- Covers the top of a round floor robot; the owner lifts it to reach the dirt bin. Visible, white, glossy.
- Datum: robot's centre at floor level, x left, y rearward, z up.
- Rests on a deck at z 74.2. The surrounding rim's inner foot has radius 163.5; its front half moves 3.5 rearward in a collision.
- Scanner collar: radius 44 about (0, 97). The cap over it has radius 40.5, and 38.5 at its top, z 95. Laser plane: z 82.5, to stay clear.
- Fixed trim begins at y 105.2; its front edge leans rearward by 25° as it rises. Bin latch below: up to z 76.2. Bin handle: up to z 75.8 at x ±100, y 10.
- Two hinge seats at x ±87: axis y 118, z 68.9, grooves 4.6 wide and 28.4 long. Steel plates over them reach forward to y 106.5, and from z 71.4 up to z 72.9. Neck slots are 21.5 wide.
- Button panel: 20 × 42 oval at (0, −122).
- Deck magnet, 8 diameter, flush at (0, −85); mating magnet 8 × 2.
- Finger hollow at the nose, back to y −150.
- Opens about 90° and stays up; a hand may push its far edge with 5 N.
- 100,000 a year.

The moving rim sets the outline: its foot comes back to 160 mm from the centre, so the lid's radius is 159. A shallow dome, at most 80.6 mm high, stays under the laser plane. The plate thins from 3.8 mm to 2.1 mm near its edge.

I mould it in ABS for the glossy face. Two goose necks reach under the deck to 4.4 mm pins. Their inside radius of 14.8 mm clears the steel plates' front corners, 12.2 mm from the axis, and the trim's leaning edge, at most 14.3 mm from it. At 90.7° the necks stop against the plates' undersides and the lid's weight lies about 10 mm behind the hinges, so it stays open.

A 5 N push at the edge, 277 mm away, puts 0.69 N·m on each neck. At its narrowest, 18.2 × 4.4 mm, that is 12 MPa. The necks taper by 3° a side so that the mould can slide shut in them without a slide. A notch at the nose lets a fingertip under the edge.

CAD program (OpenSCAD, mm):

```openscad
// Lid.

$fn = 180;
EPS = 0.01;

DRAFT = 0.75;
SHUT_OFF = 3;  // lean of the edges along which the halves of a mould slide shut
DECK_Z = 74.2;
LID_R = 159;
LID_WALL = [3.8, 2.1];  // its wall thins toward the edge
DOME_Z = 81.2;  // crown of the lid's sphere
DOME_R = 2800;  // and its radius
DISH_R = 58;  // the flat in the lid's middle
DISH_Z = 80.1;
SEAM_Y = 104.5;
HINGE_X = 87;
HINGE_Y = 118;
HINGE_Z = 68.9;
HINGE_PIN = 4.4;
HINGE_WIDE = 21.5;
HINGE_REACH = 14;
NECK_R = 14.8;  // inside radius of the goose neck
NECK = 4.4;  // and its thickness
PANEL_Y = -122;
PANEL = [20, 42];
MAGNET_AT = [0, -85];  // the lid's catch: two magnets that pull with about 6 N
MAGNET = [8, 2];
MAGNET_GAP = 0.1;
SCOOP_R = 25;
SCOOP_Y = -155;
TURRET = [0, 97];
COLLAR_R = 44;

function lean(height, draft = DRAFT) = abs(height) * tan(draft);

function dome(radius) = DOME_Z - radius * radius / (2 * DOME_R);

function arc(centre, radius, start, sweep, steps = 48) =
    [for (i = [0:steps]) let (a = start + sweep * i / steps) centre + radius * [cos(a), sin(a)]];

// The arc from a to b of a sphere about the upright axis.
function meridian(a, b, steps = 24) =
    let (centre = (a * a - b * b) / (2 * (a.y - b.y)), radius = norm(a - [0, centre]))
    [for (i = [0:steps]) let (r = a.x + (b.x - a.x) * i / steps) [r, centre + sqrt(radius * radius - r * r)]];

LID_UNDER = dome(DISH_R) - LID_WALL[0];
LID_FOOT = LID_R - 2.5;

// A round boss, or cored hole, of diameter d at its lower end z1; it widens toward z0 by the draft.
module peg(at, d, z0, z1, draft = DRAFT) {
    translate([at.x, at.y, z1])
        cylinder(h = z0 - z1, r1 = d / 2, r2 = d / 2 + lean(z0 - z1, draft));
}

// A plain hole from its mouth at z0 up to z1, with a lead-in chamfer.
module hole(at, d, z0, z1, lead) {
    translate([at.x, at.y, 0])
        rotate_extrude()
            polygon([
                [0, z0 - EPS], [d / 2 + lead, z0 - EPS], [d / 2 + lead, z0],
                [d / 2, z0 + lead], [d / 2, z1], [0, z1]
            ]);
}

// An upright plate along y with this profile of (y, z); it thins from its root's height to its tip's.
module fin(profile, x, thick, root, tip, draft) {
    low = tip - EPS;
    half = thick / 2;
    thin = half - lean(root - low, draft);
    translate([x, 0, 0])
        intersection() {
            rotate([90, 0, 90])
                linear_extrude(2 * thick, center = true)
                    polygon(profile);
            rotate([90, 0, 0])
                linear_extrude(400, center = true)
                    polygon([[-thin, low], [thin, low], [half, root], [-half, root]]);
        }
}

// The domed plate from which the lid is cut.
module crown() {
    difference() {
        rotate_extrude($fn = 360)
            polygon(concat(
                [[DISH_R - 4, DISH_Z], [0, DISH_Z], [0, LID_UNDER]],
                meridian([DISH_R, LID_UNDER], [LID_R - 3, dome(LID_R - 3) - LID_WALL[1]]),
                [[LID_FOOT, DECK_Z], [LID_R, DECK_Z], [LID_R - 0.1, dome(LID_R) - 0.5]],
                meridian([LID_R - 0.7, dome(LID_R - 0.7)], [DISH_R, dome(DISH_R)])
            ));
        turret_opening();
    }
}

module turret_opening() {
    peg(TURRET, 2 * COLLAR_R + 1.3, DOME_Z, DECK_Z - EPS, draft = 1);
}

// A block that grows downward by the draft, with round upright edges.
module spread(x0, x1, y0, y1) {
    height = DOME_Z - DECK_Z + EPS;
    hull()
        for (x = [x0, x1], y = [y0, y1])
            translate([x, y, DECK_Z - EPS])
                cylinder(h = height, r1 = lean(height), r2 = 0);
}

// All that lies ahead of the lid's rear edge, which is notched over the hinges' necks.
module ahead_of_seam() {
    notch = HINGE_Y - NECK_R - 0.3;
    inner = HINGE_X - HINGE_WIDE / 2;
    outer = HINGE_X + HINGE_WIDE / 2;
    spread(-200, 200, -200, notch);
    spread(-200, -outer, 0, SEAM_Y);
    spread(-inner, inner, 0, SEAM_Y);
    spread(outer, 200, 0, SEAM_Y);
}

module panel_opening() {
    radius = PANEL[0] / 2 + 0.7;
    height = DOME_Z - DECK_Z + EPS;
    hull()
        for (side = [1, -1])
            translate([0, PANEL_Y + side * (PANEL[1] - PANEL[0]) / 2, DECK_Z - EPS])
                cylinder(h = height, r1 = radius - lean(height), r2 = radius);
}

module finger_notch() {
    peg([0, SCOOP_Y - SCOOP_R], 2 * SCOOP_R, DOME_Z, DECK_Z - EPS, draft = 1);
}

// A goose-neck hinge with its pin.
module hinge(x, y) {
    bottom = HINGE_Z - NECK_R - NECK;
    turn = acos((HINGE_PIN / 2 + 0.2) / NECK_R);
    root = dome(norm([x, SEAM_Y])) - 1;
    front = y - NECK_R - NECK;
    neck = concat(
        [[y - NECK_R, root], [front - 28, root], [front - 8, DECK_Z + 0.3], [front, DECK_Z + 0.3]],
        arc([y, HINGE_Z], NECK_R + NECK, 180, 90),
        [[y + HINGE_PIN / 2 - 0.4, bottom], [y + HINGE_PIN / 2, HINGE_Z], [y - HINGE_PIN / 2, HINGE_Z]],
        arc([y, HINGE_Z], NECK_R, 180 + turn, -turn)
    );
    fin(neck, x, HINGE_WIDE, DOME_Z, bottom, SHUT_OFF);
    translate([x, y, HINGE_Z])
        rotate([0, 90, 0])
            cylinder(h = 2 * HINGE_REACH, d = HINGE_PIN, center = true);
}

module lid() {
    seat = DECK_Z + MAGNET_GAP + MAGNET[1];  // of its magnet
    difference() {
        union() {
            difference() {
                intersection() {
                    crown();
                    ahead_of_seam();
                }
                panel_opening();
                finger_notch();
            }
            peg(MAGNET_AT, MAGNET[0] + 3, seat + 1, DECK_Z + 0.4);
        }
        hole(MAGNET_AT, MAGNET[0] + 0.1, DECK_Z + 0.4, seat, lead = 0.3);
    }
    for (side = [1, -1])
        hinge(side * HINGE_X, HINGE_Y);
}

lid();
```
